- Job: a sliding anchor in a machine table's T-slot, into which a clamping stud is screwed from above.
- Slot, measured about its centre plane and down from the table's surface: throat 10 mm wide; chamber 16 to 18 mm wide and 7 to 8 mm high; floor at 17 to 21 mm. The lips' lower edges are broken by 0.3 mm. The slot is open at one end.
- Stud: M8 x 1.25, upright on the slot's centre plane.
- Outside sizes to DIN 508, M8 for a 10 mm slot.
- Pull along the stud: 10 kN in daily use, 29 kN once in a test. It must slide by finger and not turn with the stud.
- Surroundings: indoors, chips, oil and coolant mist.
- 100,000 a year. Machines are loaded by hand, and the saw cuts profiled stock no shorter than four times its width.

The test pull picks the steel. With a through thread, only 7 mm of the 15 mm length is left beside the hole, and it bends at about 330 MPa under 29 kN. Mild steel would yield, so this is C45, hardened and tempered after tapping, then blackened, which leaves the thread in gauge.

The T section comes as drawn bar, with every long edge rounded for the die. Sticks for four nuts are sawn, then drilled and tapped in one clamping, then parted, which suits the saw and saves loading.

A 9.6 mm neck leaves 0.2 mm a side in the throat: free to slide, yet stopped after about 1.5 degrees of turn. The base, 14.8 mm wide and 5.7 mm high, clears the smallest chamber, and 1.6 mm chamfers leave room for chips. The 8.8 mm countersink guides the stud in; the 8.2 mm one keeps burrs off the sole. The wall beside the thread is only 0.8 mm in the neck, so the hole must be well centred.

CAD program (build123d, mm):

```python
"""T-slot nut. Z = 0 is the nut's sole and Z points up, whereas the brief measures down from the table's surface; X runs along the slot."""

from build123d import *

NECK_W = 9.6  # a = 10 -0.3/-0.5
BASE_W = 14.8  # e = 15 +0/-0.5
BASE_H = 5.7  # k = 6 +0/-0.5
HEIGHT = 12
LENGTH = 15  # parted off, as the saw cuts drawn section no shorter than four widths
FOOT_CHAMFER = 1.6  # clears chips in the corners of the slot
NECK_R = 0.8
SHOULDER_R = 0.5
ROOT_R = 0.3
FOOT_R = 1
HALF_SECTION = [
    (BASE_W / 2 - FOOT_CHAMFER, 0, FOOT_R),
    (BASE_W / 2, FOOT_CHAMFER, FOOT_R),
    (BASE_W / 2, BASE_H, SHOULDER_R),
    (NECK_W / 2, BASE_H, ROOT_R),
    (NECK_W / 2, HEIGHT, NECK_R),
]
SECTION = HALF_SECTION + [(-y, z, r) for y, z, r in reversed(HALF_SECTION)]
THREAD_D = 8
SINK_D = 8.8
SOLE_SINK_D = 8.2  # keeps the thread's burr off the sole
SINK_ANGLE = 90

with BuildPart() as nut:
    # Inverted T, with all long edges rounded
    with BuildSketch(Plane.YZ):
        with BuildLine():
            FilletPolyline([(y, z) for y, z, _ in SECTION], radius=[r for _, _, r in SECTION], close=True)
        make_face()
    extrude(amount=LENGTH / 2, both=True)

    # Tapped hole with a lead-in for the stud
    with Locations(Plane.XY.offset(HEIGHT)):
        CounterSinkHole(THREAD_D / 2, SINK_D / 2, counter_sink_angle=SINK_ANGLE)

    # The thread runs through to a countersink in the sole
    with Locations(-Plane.XY):
        CounterSinkHole(THREAD_D / 2, SOLE_SINK_D / 2, counter_sink_angle=SINK_ANGLE)

result = nut.part
```
